This part joins a small camera to its ring light, so that the two go into a pipetting robot as one unit. Take the light's front face as z 0, looking toward +z. The diffuser ring is 40 mm outside and 21.4 mm inside, and its rim ends at z -8. The LED board, 36.6 mm outside with the same bore, has its back at z -8; its lead leaves at y -13.2. The camera's 20 x 20 mm board faces forward at z -15, with an 8 mm lens that reaches z -6 and screw holes at (-8, -8) and (8, 8) for 2.2 mm tapping screws. The unit drops into a round seat of at least 40.3 mm with its ledge at z -10; behind the ledge a 31 mm opening is free. No stray LED light may enter the lens from the side. The camera gives off 0.8 W. Loads are negligible. 300 a year.

A stepped round body with two screw posts, vents and a lead slot suits printing in PA12. At 300 a year a mould for such a small part would be hard to pay off.

A disc 40 mm across and 2 mm thick lies on the seat's ledge and carries the LED board and the diffuser's rim on its front. From it rises a tube of 21.1 mm, which centres both rings with 0.15 mm a side. The tube runs right up to the diffuser's face, so its 1.5 mm wall stands between the LEDs and the lens. In white PA12 this wall would be translucent, and some LED light would still enter the lens from the side. The holder is therefore dyed black after printing, before the camera and the rings are fitted.

Inside, a web with an 8.4 mm hole fits round the lens and ends level with its front at z -6. Two posts of 5.2 mm reach back 5 mm to the camera's board and have 1.7 mm pilot holes. Four slots through the web let the camera's warmth out. A 6 x 3.4 mm slot in the disc passes the LED lead.

The model, in FreeCAD:

```python
"""Camera holder, of PA12 dyed black: a white tube would let LED light through to the lens."""

import FreeCAD as App
import Part
from FreeCAD import Vector

Z = Vector(0, 0, 1)
TAPPING_PILOT = 1.7
RING_D = 40
RING_BORE = 21.4
RING_H = 8
HOLDER_T = 2
CAMERA_Z = -15
LENS_D = 8
CAMERA_SCREWS, LED_PADS = [(-8, -8), (8, 8)], [(-1.8, -13.2), (1.8, -13.2)]

tube_r, lens, back = RING_BORE / 2 - 0.15, LENS_D / 2 + 0.2, -RING_H - HOLDER_T

tube = Part.makeCylinder(tube_r, RING_H, Vector(0, 0, -RING_H))
tube = tube.makeFillet(0.5, [e for e in tube.Edges if e.CenterOfMass.z > -0.01])
flange = Part.makeCylinder(RING_D / 2, HOLDER_T, Vector(0, 0, back))
bosses = [Part.makeCylinder(2.6, back - CAMERA_Z, Vector(x, y, CAMERA_Z)) for x, y in CAMERA_SCREWS]
holder = flange.multiFuse([tube] + bosses).removeSplitter()

cuts = [
    Part.makeCylinder(tube_r - 1.5, 7, Vector(0, 0, -6)),
    Part.makeCylinder(lens, 6, Vector(0, 0, back - 1)),
]
for x, y in CAMERA_SCREWS:
    cuts.append(Part.makeCylinder(TAPPING_PILOT / 2, 5.8, Vector(x, y, CAMERA_Z)))
vent = Part.makeBox(1, 4, 4, Vector(7.3 - 0.5, -2, back))  # vents
cuts += [vent.rotated(Vector(0, 0, 0), Z, angle) for angle in (0, 90, 180, 270)]
# the LED board's lead
cuts.append(Part.makeBox(6, 3.4, HOLDER_T, Vector(-3, LED_PADS[0][1] - 3.4 / 2, back)))
for tool in cuts:
    holder = holder.cut(tool)

result = holder.removeSplitter()
Part.show(result)
```
